A vacuum pump's hot end needs a cover that is also its sump: it bolts to a flat housing face 141 mm wide, from −89 to 94 mm about the shaft, with M6 screws at ±62.5 across, −80 and 86 up. Inside hangs a pumping stack 102 mm wide, from −53 (strainer) to 63 high and 159 mm deep, in about 1 L of oil at up to 80 °C, whose heat must get out; a clogged filter can raise the pressure to 0.3 bar. The end wall takes a sight glass under a ring of 100 × 8 mm with M4 screws at ±30.5, centred 9 mm above the shaft, an M12×1 drain plug, and a 14 mm heater port; the top takes a G1 exhaust thread and an M24×1.5 fill plug. It may be 170 mm wide, and 3,000 a year are wanted.

At 3,000 a year a die pays for itself in fins that need no cutting, so the case is die cast in A380 and machined only where something fits. The die opens along the shaft, and that rules the shape: 0.8° of draft, walls of about 3.5 mm, and seven fins a side along the pull, from 2.2 mm thick at the closed end to 5 mm at the flange.

The G1 thread would need a thick lump under a thin roof. A pad and five ribs, also along the pull, give it 11.6 mm of length instead, at the price of an interrupted thread.

0.3 bar on the 130 × 155 mm seal line pushes with 600 N, or 150 N a screw. The flange is 8 mm thick and 12.5 mm at the screws. Its groove, 3 × 2 mm, squeezes a 2.5 mm cord by 20%. The sight ring is sunk flush, and the drain sits low in the end wall.

CAD program (FreeCAD, mm):

```python
"""Oil case."""

import FreeCAD as App
import Part
from FreeCAD import Vector
from math import radians, sqrt, tan

PITCH = {3: 0.5, 4: 0.7, 5: 0.8, 6: 1, 8: 1.25}
CLEAR = {3: 3.4, 4: 4.5, 5: 5.5, 6: 6.6, 8: 9}
GLAND = {2: (2.5, 1.55), 2.5: (3, 2)}  # O-ring cord: width and depth of its groove
SMALL_TAP = (4, 7.2)


def square(half_x, half_y, x=0, y=0):
    return [(x + i * half_x, y + j * half_y) for i, j in ((-1, -1), (1, -1), (1, 1), (-1, 1))]


def pair(x, y):
    return [(-x, y), (x, y)]


CASE_L, CASE_W, CASE_H, CASE_R, CASE_Z = 184, 128, 153, 14, 6
CASE_WALL, CASE_DRAFT, CASE_STOCK = 3.5, 0.8, 0.5
FLANGE_T, FLANGE_PAD_T, FLANGE_PAD = 8, 12.5, 24
CASE_SCREWS, CASE_CBORE = square(62.5, 83, y=3), (11, 6)
CASE_SEAL, CASE_SEAL_CORD, SEAL_INSET = (130, 155, 15), 2.5, 3.3  # the mouth lies so far inside the cord, all round
FLANGE_SLOTS, FLANGE_PINS, FLANGE_CORE = ((51, -80, 9), (53, 89.5, 4.5)), pair(65.5, -69.5) + pair(66.5, 80), (4.5, 5.5)  # cored
FIN_PITCH, FIN_Z, FIN_T, FIN_TIP, FIN_SHORT, FIN_SWEEP, FIN_BLEND = 15, -1, (2.2, 5), (74.5, 81), 7, 36, 1.8
GLASS_Z = 9
GLASS_GAP = 0.4
RING_D = 100
RING_T = 8
WINDOW_D = 58
RING_SCREWS = square(30.5, 30.5)
GLASS_SEAL = (61, 2.5)
DRAIN_Z = -56
DRAIN_THREAD = (12, 1)
DRAIN_SHANK = 14
PLUG_SEAT = (17.2, 1.5)
PORT, PORT_D, PORT_SEAL = (-43, -51), 14, (17, 2)  # heater port behind the round cover
NOTCH_R = 20
NOTCH_DEPTH = 9
COVER_D = 37
COVER_SCREWS = [(-10.5, 10.5), (10.5, -10.5)]
EXHAUST_X, EXHAUST_Z, EXHAUST_SPOT, G1 = -128, 80, 60, (33.25, 2.309)
EXHAUST_PAD, EXHAUST_RIBS, EXHAUST_DEPTH, EXHAUST_LEAD = (46, 7.5), (6.5, 9), 15, (33.3, 2.4)  # under a plain mouth, 12 of thread in a pad and five ribs
FILL_X, FILL_Z, FILL_BOSS, FILL_RECESS, FILL_THREAD = -36, 85, (56, 4.5), 43, (24, 1.5)
BODY_W = 141
BODY_TOP = 94
BODY_BOTTOM = -89
PLATE_TAP = (3, 6.5)
SHAFT = Vector(1, 0, 0)
UP = Vector(0, 0, 1)


def across(x, spots):
    """Points in the plane across the shaft at x; the spots are (y, height)."""
    return [Vector(x, y, z) for y, z in spots]


def rectangle(x, width, height, r, y=0, z=0, hollow=False):
    """The outline of a rectangle across the shaft at x, its corners rounded or, if hollow, scooped out."""
    a, b = width / 2, height / 2
    inset = r * sqrt(0.5) if hollow else r * (1 - sqrt(0.5))
    corners = []
    for i, j in ((-1, -1), (1, -1), (1, 1), (-1, 1)):
        ends = [Vector(x, y + i * (a - r), z + j * b), Vector(x, y + i * a, z + j * (b - r))]
        if i == j:
            ends.reverse()
        corners.append((ends[0], Vector(x, y + i * (a - inset), z + j * (b - inset)), ends[1]))
    edges = []
    for corner, following in zip(corners, corners[1:] + corners[:1]):
        edges.append(Part.Arc(*corner).toShape())
        edges.append(Part.LineSegment(corner[2], following[0]).toShape())
    return Part.Wire(edges)


def slot(x, length, width, z):
    """The outline of a slot across the shaft at x, length overall."""
    r = width / 2
    a = length / 2 - r
    return Part.Wire([
        Part.LineSegment(Vector(x, -a, z - r), Vector(x, a, z - r)).toShape(),
        Part.Arc(Vector(x, a, z - r), Vector(x, a + r, z), Vector(x, a, z + r)).toShape(),
        Part.LineSegment(Vector(x, a, z + r), Vector(x, -a, z + r)).toShape(),
        Part.Arc(Vector(x, -a, z + r), Vector(x, -a - r, z), Vector(x, -a, z - r)).toShape(),
    ])


def block(x, amount, draft, width, height, r, y=0, z=0):
    """A rounded block from x along the shaft, or back if amount is negative; the draft narrows it."""
    d = abs(amount) * tan(radians(draft))
    return Part.makeLoft([
        rectangle(x, width, height, r, y, z),
        rectangle(x + amount, width - 2 * d, height - 2 * d, r - d, y, z),
    ], True, True)


def pocket(x, spots, d, amount, draft):
    """Round cores of diameter d at x that narrow along the shaft, or back if amount is negative."""
    depth = abs(amount)
    direction = SHAFT if amount > 0 else SHAFT * -1
    return [Part.makeCone(d / 2, d / 2 - depth * tan(radians(draft)), depth, p, direction) for p in across(x, spots)]


def bore(points, d, depth, normal=SHAFT):
    """Holes that go in against the normal, or along it if depth is negative."""
    direction = normal * (-1 if depth > 0 else 1)
    return [Part.makeCylinder(d / 2, abs(depth), p, direction) for p in points]


def tap_drill(d, depth):
    """Diameter and depth of the drilled hole under a thread."""
    pitch = PITCH[d]
    return round(d - pitch + 0.01, 1), depth + 1.7 * pitch * (1 if depth > 0 else -1)


def tapped(points, d, depth):
    return bore(points, d, depth) + bore(points, *tap_drill(d, depth))


def gland(x, spot, ring, depth):
    """The face groove of an O-ring (bore, cord); depth as for bore()."""
    mean, width = sum(ring) / 2, GLAND[ring[1]][0]
    points = across(x, [spot])
    outer, = bore(points, 2 * mean + width, depth)
    inner, = bore(points, 2 * mean - width, depth)
    return outer.cut(inner)


def boss(x, spots, d, height, draft=3):
    """Round bosses of diameter d at their top."""
    return [Part.makeCone(d / 2 + height * tan(radians(draft)), d / 2, height, p, SHAFT) for p in across(x, spots)]


def case_room():
    """The inside of the oil case, less the pads and bosses that stand into it."""
    front = CASE_WALL - CASE_L
    pads = boss(front, [(0, GLASS_Z)], RING_D + 2 * CASE_WALL, RING_T + 0.5)
    pads += boss(front, [(y, z + GLASS_Z) for y, z in RING_SCREWS], 9, RING_T + 8)
    pads += boss(front, [(0, DRAIN_Z)], 22, DRAIN_SHANK + 1 - CASE_WALL)
    pads += boss(front, [(PORT[0] + y, PORT[1] + z) for y, z in COVER_SCREWS], 7, NOTCH_DEPTH + 7)
    pads.append(block(front, NOTCH_DEPTH + 1, 3, 2 * NOTCH_R + 48, 2 * NOTCH_R + 48, NOTCH_R + 4, PORT[0] - 20, PORT[1] - 20))
    pads.append(block(front, CASE_L + EXHAUST_X + 19, CASE_DRAFT, EXHAUST_PAD[0], 2 * EXHAUST_PAD[1], 4, 0, EXHAUST_Z))
    for k in range(-2, 3):
        pads.append(block(front, CASE_L + EXHAUST_X + 18, 0.55, EXHAUST_RIBS[0], 2 * EXHAUST_DEPTH, 1.5, k * EXHAUST_RIBS[1], EXHAUST_Z))
    pads = pads[0].multiFuse(pads[1:]).removeSplitter()

    room = block(CASE_STOCK, front - CASE_STOCK, CASE_DRAFT, CASE_W - 2 * CASE_WALL, CASE_H - 2 * CASE_WALL, CASE_R - CASE_WALL, 0, CASE_Z)
    room = room.makeFillet(1.5, [e for e in room.Edges if e.CenterOfMass.x < front + 0.01])
    # wider inside the flange, to keep it thin
    mouth = [v - k * SEAL_INSET for v, k in zip(CASE_SEAL, (2, 2, 1))]
    room = room.fuse(block(CASE_STOCK, -FLANGE_T - 2, 1.5, *mouth, 0, CASE_Z)).removeSplitter()
    room = room.cut(pads)
    return room.fuse(Part.makeCone(3.9, 4.9, DRAIN_SHANK, Vector(front, 0, DRAIN_Z), SHAFT)).removeSplitter()


def flange_cores():
    """Pockets in the joint face, outside the seal, that thin the flange along its top and bottom and near its corners."""
    depth, draft = FLANGE_CORE[1], 4.5
    d = depth * tan(radians(draft))
    cores = []
    for y, z, width in FLANGE_SLOTS:
        length = 2 * y + width
        cores.append(Part.makeLoft([
            slot(CASE_STOCK, length, width, z),
            slot(CASE_STOCK - depth, length - 2 * d, width - 2 * d, z),
        ], True, True))
    return cores + pocket(CASE_STOCK, FLANGE_PINS, FLANGE_CORE[0], -depth, draft)


def fin(z, short, start):
    """A fin on both sides of the case: it thickens toward the flange, its roots are blended into the wall, and its front is swept back."""
    blade, blend = [], []
    for x, t, tip in zip((start, CASE_STOCK), FIN_T, FIN_TIP):
        blade.append(slot(x, 2 * (tip - short), t, z))
        wall, flank = CASE_W / 2 + (x - CASE_STOCK) * tan(radians(CASE_DRAFT)) - 0.1, t / 2 - 0.1
        blend.append(rectangle(x, 2 * (wall + FIN_BLEND), 2 * (flank + FIN_BLEND), FIN_BLEND - 0.02, 0, z, hollow=True))
    blade = Part.makeLoft(blade, True, True).fuse(Part.makeLoft(blend, True, True)).removeSplitter()
    root, run = CASE_W / 2 - 3, 30 * tan(radians(FIN_SWEEP))
    outline = [(start, root), (start, -root), (start + run, -root - 30), (5, -root - 30), (5, root + 30), (start + run, root + 30), (start, root)]
    sweep = Part.Face(Part.makePolygon([Vector(x, y, -CASE_H) for x, y in outline])).extrude(Vector(0, 0, 2 * CASE_H))
    return blade.common(sweep)


def case_casting():
    """The oil case as it leaves the die."""
    flange_h, flange_z = BODY_TOP - BODY_BOTTOM - 1, (BODY_TOP + BODY_BOTTOM + 1) / 2
    flange = block(CASE_STOCK, -FLANGE_PAD_T - CASE_STOCK, 1.5, BODY_W, flange_h, 2, 0, flange_z)
    half, back = BODY_W / 2 - FLANGE_PAD, -FLANGE_T - FLANGE_PAD_T
    wide = half + FLANGE_PAD_T * tan(radians(5))
    outline = [(back, wide), (back, -wide), (-FLANGE_T, -half), (-FLANGE_T, half), (back, wide)]
    relief = Part.makePolygon([Vector(x, y, flange_z - flange_h) for x, y in outline])
    flange = flange.cut(Part.Face(relief).extrude(Vector(0, 0, 2 * flange_h)))

    half, height = FILL_BOSS[0] / 2, FILL_BOSS[1] + 1
    arc = Part.Arc(Vector(FILL_X, half, 0), Vector(FILL_X - half, 0, 0), Vector(FILL_X, -half, 0)).toShape()
    sides = Part.makePolygon([Vector(FILL_X, -half, 0), Vector(-1, -half - 1, 0), Vector(-1, half + 1, 0), Vector(FILL_X, half, 0)])
    fill_boss = Part.Face(Part.Wire([arc] + sides.Edges)).extrude(Vector(0, 0, height))
    fill_boss = fill_boss.makeFillet(1.5, [e for e in fill_boss.Edges if e.CenterOfMass.z > height - 0.01])
    # it stands on the sloping roof
    fill_boss.Placement = App.Placement(Vector(0, 0, CASE_Z + CASE_H / 2 - 1), App.Rotation(Vector(0, 1, 0), -CASE_DRAFT))

    case = block(CASE_STOCK, -CASE_L - CASE_STOCK, CASE_DRAFT, CASE_W, CASE_H, CASE_R, 0, CASE_Z)
    case = case.makeFillet(2.5, [e for e in case.Edges if e.CenterOfMass.x < -CASE_L + 0.01])
    case = case.multiFuse([flange, fill_boss]).removeSplitter()
    fins = [fin(FIN_Z + k * FIN_PITCH, FIN_SHORT * (abs(k) == 3), 3 - CASE_L + (NOTCH_DEPTH + 1) * (k == -3)) for k in range(-3, 4)]
    case = case.multiFuse(fins).removeSplitter()

    cuts = [block(-CASE_L, NOTCH_DEPTH - CASE_STOCK, 3, 2 * NOTCH_R + 40, 2 * NOTCH_R + 40, NOTCH_R, PORT[0] - 20, PORT[1] - 20)]
    cuts += pocket(-CASE_L, [(0, GLASS_Z)], RING_D + 1.8, RING_T - CASE_STOCK, 3.5)
    cuts += pocket(RING_T - CASE_L - CASE_STOCK, [(0, GLASS_Z)], WINDOW_D - 2, 6, 5)
    cuts += pocket(-FLANGE_PAD_T, CASE_SCREWS, CASE_CBORE[0] + 0.8, CASE_CBORE[1], 4)
    cuts.append(case_room())
    cuts += flange_cores()
    for tool in cuts:
        case = case.cut(tool)
    return case.removeSplitter()


floor, notch, front = RING_T - CASE_L, NOTCH_DEPTH - CASE_L, -CASE_L
width, depth = GLAND[CASE_SEAL_CORD]

# the joint face is machined to x = 0
cuts = [Part.makeBox(10, 2 * BODY_W, 2 * CASE_L, Vector(0, -BODY_W, -CASE_L))]

# seal groove
outer = block(0, -depth, 0, CASE_SEAL[0] + width, CASE_SEAL[1] + width, CASE_SEAL[2] + width / 2, 0, CASE_Z)
inner = block(0, -depth, 0, CASE_SEAL[0] - width, CASE_SEAL[1] - width, CASE_SEAL[2] - width / 2, 0, CASE_Z)
cuts.append(outer.cut(inner))

cuts += bore(across(0, CASE_SCREWS), CLEAR[6], FLANGE_PAD_T)
cuts += bore(across(floor, [(0, GLASS_Z)]), RING_D + 0.6, RING_T)
cuts.append(gland(floor, (0, GLASS_Z), GLASS_SEAL, GLASS_GAP - GLAND[GLASS_SEAL[1]][1]))
cuts += tapped(across(floor, [(y, z + GLASS_Z) for y, z in RING_SCREWS]), SMALL_TAP[0], -SMALL_TAP[1])
cuts += bore(across(front, [(0, DRAIN_Z)]), DRAIN_THREAD[0], -DRAIN_SHANK - 2)
cuts += bore(across(front, [(0, DRAIN_Z)]), PLUG_SEAT[0], -PLUG_SEAT[1])
cuts += bore(across(notch, [PORT]), COVER_D + 1, 1)
cuts += bore(across(notch, [PORT]), PORT_D, -8)
cuts.append(gland(notch, PORT, PORT_SEAL, -GLAND[PORT_SEAL[1]][1]))
cuts += tapped(across(notch, [(PORT[0] + y, PORT[1] + z) for y, z in COVER_SCREWS]), PLATE_TAP[0], -PLATE_TAP[1])
for x, z, spot, d in ((EXHAUST_X, EXHAUST_Z, EXHAUST_SPOT, G1[0]), (FILL_X, FILL_Z, FILL_RECESS, FILL_THREAD[0])):
    cuts += bore([Vector(x, 0, z)], spot, -5, UP)
    cuts += bore([Vector(x, 0, z)], d, EXHAUST_DEPTH + 1, UP)
cuts += bore([Vector(EXHAUST_X, 0, EXHAUST_Z)], *EXHAUST_LEAD, UP)

case = case_casting()
for tool in cuts:
    case = case.cut(tool)

result = case.removeSplitter()
Part.show(result)
```
